At the back of a cleaning robot, two charging contacts and a water coupling must meet a dock, and this piece holds them apart and in line; 300 a year. From the middle of its seat on a steel plate, the contacts (40 x 32 x 5 mm, with metal sleeves 10 mm across and 50 mm long round their screws) lie 38 mm to either side and the M16 coupling in the middle, the plate has M4 threads 72 mm to either side and an opening 112 x 30 mm behind the connections, and the robot's outer cover, about 49 mm out, leaves a window of 174 x 44 mm. The contacts carry 50 A at 24 V, water may drip on them, and a careless docking can push with 900 N.

Wet contacts need an insulator that takes up little water and holds its size. Acetal would do that, but it burns readily (UL 94 HB), and here it would hold 50 A contacts that charge with nobody by, where a dirty or worn one can grow hot enough to light it. So I choose PEI, which is V-0 and can be milled as well. It costs several times as much, and is cooled with air on the mill, since some cutting fluids crack it. A few hundred pieces don't justify a mould; the block is milled from two sides.

It is 170 x 40 mm, 2 mm inside the window all round, and 52 mm deep, so that its face stands just proud of the cover and the contacts are free to meet the dock. A 900 N push on the 3440 mm² that bear on the plate is only 0.26 MPa.

Each contact sits in a slot 2.4 mm deep and 40.4 mm wide, which keeps it from turning while its screw is tightened. The bores take the metal sleeves with 0.2 mm of play. The clamping force should run through metal, so that creep in the plastic can't loosen a 50 A joint. Were sleeves and plastic both 50 mm long, a block milled 0.1 mm over would take the force itself. So the slots' floors lie 49.6 ± 0.1 mm above the seat, and the plastic is 0.2 to 0.6 mm shorter than sleeves cut to 50 ± 0.1 mm. Warmed by 40 K, it grows less than 0.1 mm more than they do; the rest is room to swell in the wet. The contacts and their sleeves can shift by that gap, until the dock's push seats them on the floors. Some 36 mm lie between the two contacts. The M4 heads sit in bores 11 mm deep, out of the dock's reach.

The model, in OpenSCAD:

```openscad
// Dock block, milled from PEI (UL 94 V-0). It stands on the steel plate at z = 0, and reaches out through the cover's window. The dock charges the robot and fills it with water.

$fn = 96;

DOCK = [170, 40, 52];
CONTACT_X = 38;
DOCK_BOLT_X = 72;
DOCK_SINK = 11;
CONTACT = [40, 32, 5];
CONTACT_SINK = 2;
CONTACT_SLEEVE = 10;
SLEEVE_PROUD = 0.4;  // the sleeves stand so much above the slots' floors, so that the screws clamp only metal
SIDES = [1, -1];
eps = 0.01;


module centred(w, h, r) {
    offset(r = r)
        square([w - 2 * r, h - 2 * r], center = true);
}

module through_hole(d) {
    translate([0, 0, -eps])
        cylinder(d = d, h = DOCK[2] + 2 * eps);
}


difference() {
    linear_extrude(DOCK[2])
        centred(DOCK[0], DOCK[1], 6);

    through_hole(17);

    for (side = SIDES) {
        translate([side * CONTACT_X, 0, 0]) {
            through_hole(CONTACT_SLEEVE + 0.2);
            translate([0, 0, DOCK[2]])  // slots keep the contacts from turning
                cube([CONTACT[0] + 0.4, DOCK[1] + 2 * eps, 2 * (CONTACT_SINK + SLEEVE_PROUD)], center = true);
        }
        translate([side * DOCK_BOLT_X, 0, 0]) {
            through_hole(4.5);
            translate([0, 0, DOCK[2] - DOCK_SINK])
                cylinder(d = 8, h = DOCK_SINK + eps);
        }
    }
}
```
